One flat piece is both circuit and frame of a small toy car. Datum: axle line x = 0, centreline y = 0, nose toward -x; sizes in mm.

- Motors stand on it at (13.5, ±18.4): neck 6.15 x 1.6, screws 1.7 at ±6.2 along y.
- Bearing lugs 4.05 x 1.45, long along x, round 2.2 screws, at (0, ±6.4) and (0, ±26.3).
- Gears 23 across, 2 wide, at y = ±18.4; axles 8.5 below the underside.
- Tyres 27 across; wheels start at y = ±29.9.
- M5 skid at (-65, 0).
- Floor LEDs at (-68.8, ±10), photoresistors at (-62.6, ±10).
- Cell holder 31.5 x 57 at (-22, 0).
- Hand-soldered leaded parts, placed freely: comparator socket, switch, transistors, trimmers, capacitors, resistors, indicator LEDs, six wires.
- Car at most 120 x 80; 126 g; 50,000 a year.

The piece has to carry copper and small loads, so ordinary FR4 circuit board does both jobs. I etch one side only, the underside, because every electronic part has leads and is soldered there by hand, the comparator by way of its socket. At 1.6 mm thick the motor's neck ends flush.

The outline follows the wheels. A waist of 58 mm leaves 0.9 mm to each wheel, and the board widens again ahead of and behind them, to 72 mm across the nose wings. The wings give the indicator LEDs their place.

At the underside a gear is still 15.5 mm long, so its slot is 17 x 3.4 mm, with 0.7 mm free on each side. The motor necks get holes of 6.4 mm. Each bearing hole is a 4.1 x 1.5 mm slot with a 2.4 mm circle through it: the slot stops the lugs from twisting, the circle passes the screw. Routing cuts the outline and slots; four 2 mm holes locate the board for it.

CAD program (build123d, mm):

```python
"""Chassis board."""

import math
from build123d import *

LEFT, RIGHT = FRONT, REAR = SIDES = (-1, 1)
BOARD_L, BOARD_W, BOARD_T = 104, 72, 1.6
TAIL_X = 29.5
NOSE_R, WING_R, WING_HOLLOW_R = 50, 2.6, 5.5
WAIST_W, EAR_W, EAR_L, EAR_R = 58, 70, 13, 3
NOTCH_W, NOTCH_DEEP = 28, 4
ROUTER_R = 1
SLOT_L, SLOT_W = 17, 3.4
TOOLING_D, TOOLING_HOLES = 2, [(20, 32), (20, -32), (-54.7, 25.6), (-60.8, -28.8)]
CENTRE_HOLE_D, CENTRE_HOLES = 4, [(-29, 0), (-16.3, 0)]
NOSE_CENTRE_X = TAIL_X - BOARD_L + NOSE_R
WING_Y = BOARD_W / 2 - WING_R
WING_X = NOSE_CENTRE_X - math.sqrt((NOSE_R - WING_R) ** 2 - WING_Y**2)
MODULE = 0.5
GEAR_TEETH = 44
WORM_PITCH_D = 5
DRIVE_Y = 18.4
MOTOR_X = (GEAR_TEETH * MODULE + WORM_PITCH_D) / 2
INNER_SLEEVE_Y, OUTER_SLEEVE_Y = 6.4, 26.3
KEY_L = 4.1
KEY_W = 1.5
KEY_R = 0.5
SLEEVE_SCREW_HOLE = 2.4
SKID_X, SKID_HOLE = -65, 5.3
NECK_HOLE = 6.4
MOTOR_SCREW_HOLE = 1.9
MOTOR_SCREW_PITCH = 12.4
PIN = 2.54
LEAD_HOLE = 0.8
RESISTOR_PINS = [(0, -1.5 * PIN), (0, 1.5 * PIN)]
LAMP_RESISTOR_AT, INDICATOR_RESISTOR_AT = (-62.6, 21.6), (-58.3, 21.6)
SENSOR_RESISTOR_AT, BASE_RESISTOR_AT = (-58, 8.5), (-45, 17)
LED_PINS = [(-PIN / 2, 0), (PIN / 2, 0)]
INDICATOR_AT = (-58.3, 32.7)
LAMP_AT = (-68.8, 10)
LDR_AT = (-62.6, 10)
LDR_PINS = [(0, -1.7), (0, 1.7)]
CAPACITOR_AT = (-68.1, 16)
CAPACITOR_PINS = [(1.25, 0), (-1.25, 0)]
TRANSISTOR_AT = (-50.1, 21)
TRANSISTOR_PINS = [(-1.4, -0.6), (0, 1.4), (1.4, -0.6)]  # emitter, base, collector; the leads leave in a row and are bent to this triangle
TRIMMER_AT = (-53, 9)
TRIMMER_HOLE = 1
TRIMMER_PINS = [(3, -2.5), (-2, 0), (3, 2.5)]
COMPARATOR_AT = (-44.15, 0)
DIP_PINS = [((k - 1.5) * PIN * -row, 1.5 * PIN * row) for row in SIDES for k in range(4)]
SWITCH_AT = (14, 0)
SWITCH_PINS = [(2.5 * row, k * PIN) for row in SIDES for k in (-1, 0, 1)]
WIRE_HOLE = 1
WIRE_PINS = [(0, -PIN / 2), (0, PIN / 2)]
MOTOR_PADS_AT, BATTERY_PADS_AT = (-5, 10.3), (-41, 23)


def on_side(at, side, turn=0):
    """The place of a part on that half of the board."""
    return Location((at[0], side * at[1], 0), (0, 0, turn))


def facing_out(side):
    """The turn of a part whose +y looks outward."""
    return 0 if side == RIGHT else 180


PARTS = {
    "U1": (on_side(COMPARATOR_AT, RIGHT), DIP_PINS, LEAD_HOLE),
    "SW1": (on_side(SWITCH_AT, RIGHT), SWITCH_PINS, LEAD_HOLE),
    "BT1": (on_side(BATTERY_PADS_AT, RIGHT, 180), WIRE_PINS, WIRE_HOLE),
    "M1": (on_side(MOTOR_PADS_AT, RIGHT, 180), WIRE_PINS, WIRE_HOLE),
    "M2": (on_side(MOTOR_PADS_AT, LEFT, 180), WIRE_PINS, WIRE_HOLE),
}
for n, side in enumerate((RIGHT, LEFT)):
    PARTS |= {
        f"R{5 + n}": (on_side(LAMP_RESISTOR_AT, side, facing_out(side)), RESISTOR_PINS, LEAD_HOLE),
        f"R{7 + n}": (on_side(SENSOR_RESISTOR_AT, side, facing_out(side)), RESISTOR_PINS, LEAD_HOLE),
        f"R{9 + n}": (on_side(BASE_RESISTOR_AT, side, facing_out(side)), RESISTOR_PINS, LEAD_HOLE),
        f"R{11 + n}": (on_side(INDICATOR_RESISTOR_AT, side, facing_out(side)), RESISTOR_PINS, LEAD_HOLE),
        f"R{13 + n}": (on_side(LDR_AT, side, facing_out(side)), LDR_PINS, LEAD_HOLE),
        f"RV{1 + n}": (on_side(TRIMMER_AT, side), TRIMMER_PINS, TRIMMER_HOLE),
        f"D{1 + n}": (on_side(INDICATOR_AT, side, -90 * side), LED_PINS, LEAD_HOLE),
        f"D{4 + n}": (on_side(LAMP_AT, side), LED_PINS, LEAD_HOLE),
        f"C{1 + n}": (on_side(CAPACITOR_AT, side), CAPACITOR_PINS, LEAD_HOLE),
        f"Q{1 + n}": (on_side(TRANSISTOR_AT, side, facing_out(side)), TRANSISTOR_PINS, LEAD_HOLE),
    }
SLEEVE_SPOTS = [(0, side * y) for side in SIDES for y in (OUTER_SLEEVE_Y, INNER_SLEEVE_Y)]
MOTOR_SPOTS = [(MOTOR_X, side * DRIVE_Y) for side in SIDES]
MOTOR_SCREW_SPOTS = [(x, y + k * MOTOR_SCREW_PITCH / 2) for x, y in MOTOR_SPOTS for k in SIDES]
SLOT_SPOTS = [(0, side * DRIVE_Y) for side in SIDES]
BOARD_HOLES = [
    (SKID_HOLE, [(SKID_X, 0)]),
    (NECK_HOLE, MOTOR_SPOTS),
    (MOTOR_SCREW_HOLE, MOTOR_SCREW_SPOTS),
    (CENTRE_HOLE_D, CENTRE_HOLES),
    (TOOLING_D, TOOLING_HOLES),
]


def pin_spots(reference):
    """Where the leads of a part pass through the board."""
    place, pins, _ = PARTS[reference]
    return [tuple((place * Pos(*pin)).position)[:2] for pin in pins]


def board_outline():
    """The routed shape: round nose with two wings, waist, tail ears, a slot for each gear, and a keyed hole for each sleeve screw."""
    nose, wing = Vector(NOSE_CENTRE_X, 0), Vector(WING_X, WING_Y)
    hollow_y = WAIST_W / 2 + WING_HOLLOW_R
    hollow = Vector(WING_X + math.sqrt((WING_R + WING_HOLLOW_R) ** 2 - (hollow_y - WING_Y) ** 2), hollow_y)
    wing_from = nose + (wing - nose).normalized() * NOSE_R
    wing_to = wing + (hollow - wing).normalized() * WING_R
    ear_x = TAIL_X - EAR_L
    with BuildSketch() as outline:
        with BuildLine():
            RadiusArc((NOSE_CENTRE_X - NOSE_R, 0), wing_from, NOSE_R)
            ThreePointArc(wing_from, (WING_X, BOARD_W / 2), wing_to)
            RadiusArc(wing_to, (hollow.X, WAIST_W / 2), -WING_HOLLOW_R)
            FilletPolyline((hollow.X, WAIST_W / 2), (ear_x, WAIST_W / 2), (ear_x, EAR_W / 2), radius=EAR_R)
            FilletPolyline((ear_x, EAR_W / 2), (TAIL_X, EAR_W / 2), (TAIL_X, NOTCH_W / 2), radius=EAR_R)
            FilletPolyline((TAIL_X, NOTCH_W / 2), (TAIL_X - NOTCH_DEEP, NOTCH_W / 2 - NOTCH_DEEP), (TAIL_X - NOTCH_DEEP, 0), radius=ROUTER_R)
            mirror(about=Plane.XZ)
        make_face()
        with Locations(*SLOT_SPOTS):
            RectangleRounded(SLOT_L, SLOT_W, ROUTER_R, mode=Mode.SUBTRACT)
        with Locations(*SLEEVE_SPOTS):
            Circle(SLEEVE_SCREW_HOLE / 2, mode=Mode.SUBTRACT)
            RectangleRounded(KEY_L, KEY_W, KEY_R, mode=Mode.SUBTRACT)
    return outline.sketch


with BuildPart() as board:
    with BuildSketch():
        add(board_outline())
        for d, spots in BOARD_HOLES + [(drill, pin_spots(reference)) for reference, (_, _, drill) in PARTS.items()]:
            with Locations(*spots):
                Circle(d / 2, mode=Mode.SUBTRACT)
    extrude(amount=BOARD_T)

result = board.part
```
